In a benchtop bath this frame holds the foam-insulated tank above the refrigeration. Sizes in mm: x from the middle, y from the deck's rear edge, z from the supports' tops.

- Supports: ledges at y = 7 to 31 and 362.5 to 386.5, with 5.5 holes at (±80, 21) and (±80, 373).
- Tank: 172 wide, on feet at z = 1, with M4 studs pointing down at (±20, 55) and (±20, 416). Its length varies by ±1.
- Foam is poured round it, 25 thick at the sides.
- Deck: underside at z = 178.5, borne along both sides.
- Passing through: an 18 drain at (-55, 414), grommets for 12 holes at (±67, 272) and for an 18 hole at (-60, 26.5), where the rear ledge is cut out 25 wide.
- Brace plates at x = ±112, riveted at y = 52 and 140, z = 11.
- Cabinet sides: M4 screws from the front at x = ±102, z = -11, against a face at y = 448.
- Load 250 N. 1,500 a year.

One piece of 1 mm galvanised sheet, laser-cut and bent, is frame and foam mould together: a floor with two sides 178.5 mm high. The ends stay open and are closed by boards while the foam rises.

The sides' top edges bear the deck. Even with the whole 250 N on them they see 250 / (2 x 413.5 x 1) = 0.3 MPa, and the foam that bonds to them keeps such thin walls from buckling. They stand 222 mm apart inside, which gives the 25 mm of foam beside the tank.

At the rear a tongue 176 mm wide reaches 22 mm past the sides to lie on the rear ledge. At the front two ears are bent down 19 mm below the floor, to take the threads for the cabinet's screws.

The rear tank studs have round 4.5 mm holes and fix the tank's place. The front pair has slots 7 mm long, and the drain's hole is 19 x 21 mm, so a tank that is welded slightly long or short still drops in.

CAD program (OpenSCAD, mm):

```openscad
// Cradle. Its origin lies at the middle of the deck's length, y = 242.5 in the brief, and on the supports' tops.
// The constants give y from the deck's rear edge and z from the bench, where the supports' tops are at 268.

$fn = 96;

THIN = 1;
THICK = 1.5;
BEND_R = 1.5;
CLEAR_4 = 4.5;
CLINCH_4 = 5.4;  // holes for clinch nuts
RIVET_HOLE = 4.1;
DECK_L = 485;
DECK_Z = 448;
MID = DECK_L / 2;
UNDER_DECK = DECK_Z - THICK;
SEAM = 450;
SEAM_GAP = 2;
SIDE_END = SEAM - SEAM_GAP / 2;
CRADLE_Z = 268;
FRAME_W = 224;
SUPPORT_W = 176;
LEDGE = 24;
FRAME_FRONT = SIDE_END - THIN;
CRADLE_Y = [32, FRAME_FRONT - BEND_R - THIN];  // ends of its sides
GROMMET = [-60, 26.5];
CORD_GROMMET_D = 18;
LEG_GROMMET_D = 12;

function pairs(x, ys) = [for (y = ys, side = [-1, 1]) [side * x, y]];

FRONT_SCREWS = pairs(102, [CRADLE_Z - 11]);
BRACE_RIVETS = [for (y = [52, 140]) [y, CRADLE_Z + 11]];  // y and z
FRAME_RIVETS = pairs(80, [21, 373]);  // holes for M4 clinch studs, which point down through the supports' ledges
TANK_Y = [66, 426];
TANK_STUD = [20, 11];
TANK_ENDS = [TANK_Y[0], TANK_Y[1] + THIN];
TANK_STUDS = [for (y = TANK_ENDS) pairs(TANK_STUD[0], [y - TANK_STUD[1]])];  // rear, front
DRAIN = [-55, 414];
DRAIN_D = 18;
COIL_X = 67;
LEG_Y = 272;

ear = 24;
lap = 1;  // overlap of joined pieces and overrun of cutters

// The product's x and y on a piece whose origin lies at y0.
module plan(y0, z = 0) {
    translate([0, -y0, z]) children();
}

// The product's x and z on a piece whose origin lies at z0.
module wall(y, z0 = 0) {
    translate([0, y, -z0]) rotate([90, 0, 0]) children();
}

// The product's y and z on a piece whose origin lies at y0, z0.
module flank(x, y0 = 0, z0 = 0) {
    translate([x, -y0, -z0]) rotate([90, 0, 90]) children();
}

// Punches for a hole at each place, drawn out along y by the play.
module punch(d, places, play = 0, depth = 2.5) {
    for (p = places)
        translate([p[0], p[1], 0])
            linear_extrude(2 * depth, center = true)
                hull()
                    for (side = [-1, 1])
                        translate([0, side * play / 2]) circle(d = d);
}

// A rectangle left of and above the origin, with that corner rounded; w and h are at least 2 r.
module rounded_corner(w, h, r) {
    hull() {
        translate([-r, r]) circle(r);
        polygon([[-w, 0], [0, h], [-w, h]]);
    }
}

// Section of a right-angled bend; its outer faces would meet at the origin.
module bend(run, height, t, r = BEND_R) {
    difference() {
        rounded_corner(run, height, r + t);
        translate([-t, t]) rounded_corner(run, height, r);
    }
}

// A bend along x and its leg, which points up at the front and has rounded corners.
module flange(length, height, t, r = BEND_R, corner = 2) {
    run = 2 * (r + t) + lap;
    intersection() {
        rotate([90, 0, 90])
            linear_extrude(length + 2 * lap, center = true)
                bend(run, height + lap, t, r);
        rotate([90, 0, 0])
            linear_extrude(2 * (run + lap), center = true)
                hull() {
                    translate([-length / 2, -lap]) square([length, lap]);
                    for (side = [-1, 1])
                        translate([side * (length / 2 - corner), height - corner]) circle(corner);
                }
    }
}

// A sheet, w x l outside, its outer face on z = 0, with flanges along its sides.
module pan(w, l, t, sides, r = BEND_R) {
    rotate([90, 0, 0])
        linear_extrude(l, center = true)
            for (side = [0, 1])
                mirror([side, 0])
                    translate([w / 2, 0]) bend(w / 2 + lap, sides, t, r);
}

module cradle() {
    difference() {
        union() {
            translate([0, (CRADLE_Y[0] + CRADLE_Y[1]) / 2 - MID, 0])
                pan(FRAME_W, CRADLE_Y[1] - CRADLE_Y[0], THIN, sides = UNDER_DECK - CRADLE_Z);
            // lies on the rear support
            translate([-SUPPORT_W / 2, CRADLE_Y[0] - MID - (LEDGE - 2), 0])
                cube([SUPPORT_W, 2 * (LEDGE - 2), THIN]);
            for (p = pairs((FRAME_W - ear) / 2 - BEND_R - THIN, [FRAME_FRONT - MID]))
                translate([p[0], p[1], THIN])
                    mirror([0, 0, 1]) flange(ear - 1, 20, THIN, corner = 2);
        }
        plan(MID) {
            punch(4, FRAME_RIVETS);
            punch(CLEAR_4, TANK_STUDS[0]);
            punch(CLEAR_4, TANK_STUDS[1], play = 2.5);  // for the welded tank's length
            punch(DRAIN_D + 1, [DRAIN], play = 2);
            punch(CORD_GROMMET_D, [GROMMET]);
            punch(LEG_GROMMET_D, pairs(COIL_X, [LEG_Y]));
        }
        wall(FRAME_FRONT - MID, CRADLE_Z) punch(CLINCH_4, FRONT_SCREWS);
        for (side = [-1, 1])
            flank(side * FRAME_W / 2, MID, CRADLE_Z) punch(RIVET_HOLE, BRACE_RIVETS);
    }
}

cradle();
```
